When a test socket is shut, this part presses the chip's lead feet onto 100 spring contacts. It hangs on a Ø1.6 shaft in the lid. Datum: shaft axis over the chip's centre, x along it; mm.
- Press all four rows of feet at 6.2 below the axis. The lead shoulders can reach 8.6 from the centre in y and 11.6 in x; nominal feet end at 8.95 and 11.95.
- Corner posts guide it: 19.3 apart in x, 12.8 in y. They reach up to 2.5 below the axis.
- Clear a chip body of 14.1 × 20.1, whose top is up to 3.3 above the feet.
- Rock at least 5° either way under a roof 2.2 above the axis. The lid's pocket is 27.6 × 22.
- Two Ø2.4 springs push down, 6.5 before and behind the axis.
- Load 40 N, evenly spread; −60 to +150 °C.
- Yearly need: 5,000.

The rows must be pressed evenly, so one mould half forms all four rims. The material is PPS with 40% glass, which stays stiff in the oven and insulates the leads.

The rims' soles start 8.6 and 11.6 mm from the centre, just outside the lead shoulders, and cover 0.35 mm of a nominal foot. The rims are 19.1 and 12.6 mm long, which leaves 0.2 mm between the posts: enough to slide, and close enough to centre the part. They stand 3.7 mm below the plate and so clear the chip's top.

The plate is 1.5 mm thick with a raised frame round its edge. Its corners are cut away over the posts, giving it a cross shape. The frame's top is set so that its edges meet the roof at 6° of rock. Bosses at both ends carry a 1.75 mm bore, and two round seats hold the springs.

The part in build123d (millimetres):

```python
"""Pusher."""

from math import cos, radians, sin, tan
from build123d import *

DRAFT = 0.6
LEAD_T = 0.15
TIP_Z = 7
STROKE = 0.5
SHAFT_D = 1.6
BORE_D = 1.75
WIDTH = 34
BASE_H = 7.4
OVERTRAVEL = 0.45  # gap between the socket's base and the latched lid
HINGE_Z = BASE_H + OVERTRAVEL
LID_H = 8.7
WALL = 1.8
PUSHER_AT = (0, 4.7)
PUSHER_W, PUSHER_L, PUSHER_WALL = 26, 20, 1.5
RIM_X, RIM_Y, RIM_T, RIM_R = 11.6, 8.6, 1.3, 0.5  # the soles begin outside the legs of a chip of 18.15 x 24.15 with feet of 0.7
LONG_RIM, SHORT_RIM = 19.1, 12.6  # their ends run between the posts with 0.2 of play, which centres the pusher within 0.1
PLATE_Z, BOSS_R, BOSS_X, ROCK = -2.5, 1.7, 13.6, 6
RIM_Z = TIP_Z + LEAD_T - STROKE - 2 * (BORE_D - SHAFT_D) - HINGE_Z - PUSHER_AT[1]
WELL_D = 2.7
SEAT_Y = 6.5
PLATE_SEAT = -1.6


def bores(*centres):
    """Cuts shaft bores along x."""
    with Locations(*[(0, *centre) for centre in centres]):
        Cylinder(BORE_D / 2, 2 * WIDTH, rotation=(0, 90, 0), mode=Mode.SUBTRACT)


# The frame's top edges meet the lid's roof at each end of the rock
top = (LID_H - WALL - PUSHER_AT[1] - PUSHER_L / 2 * sin(radians(ROCK))) / cos(radians(ROCK))
flare = 2 * (PLATE_Z - RIM_Z) * tan(radians(DRAFT))
with BuildPart() as pusher:
    # Four rims that bear on the lead feet
    with BuildSketch(Plane.XY.offset(RIM_Z)):
        with GridLocations(0, 2 * RIM_Y + RIM_T, 1, 2):
            Rectangle(LONG_RIM, RIM_T)
        with GridLocations(2 * RIM_X + RIM_T, 0, 2, 1):
            Rectangle(RIM_T, SHORT_RIM)
    extrude(amount=PLATE_Z - RIM_Z, taper=-DRAFT)
    soles = edges().group_by(Axis.Z)[0]
    fillet([soles.sort_by(axis)[end] for axis in (Axis.X, Axis.Y) for end in (0, -1)], RIM_R)
    # Plate with a stiffening frame, its corners cut away over the posts
    for z, inset, taper, mode in ((PLATE_Z, 0, DRAFT, Mode.ADD), (PLATE_Z + PUSHER_WALL, 2 * PUSHER_WALL, -DRAFT, Mode.SUBTRACT)):
        for width, length in ((PUSHER_W, SHORT_RIM + flare), (LONG_RIM + flare, PUSHER_L)):
            with BuildSketch(Plane.XY.offset(z)):
                Rectangle(width - inset, length - inset)
            extrude(amount=top - z, taper=taper, mode=mode)
    with BuildSketch(Plane.YZ.offset(BOSS_X)):
        Circle(BOSS_R)
        Rectangle(2 * BOSS_R, -PLATE_Z, align=(Align.CENTER, Align.MAX))
    mirror(extrude(amount=-2 * PUSHER_WALL), about=Plane.YZ)
    with GridLocations(0, 2 * SEAT_Y, 1, 2):
        Hole(WELL_D / 2, -PLATE_SEAT)
    bores((0, 0))

result = pusher.part
```
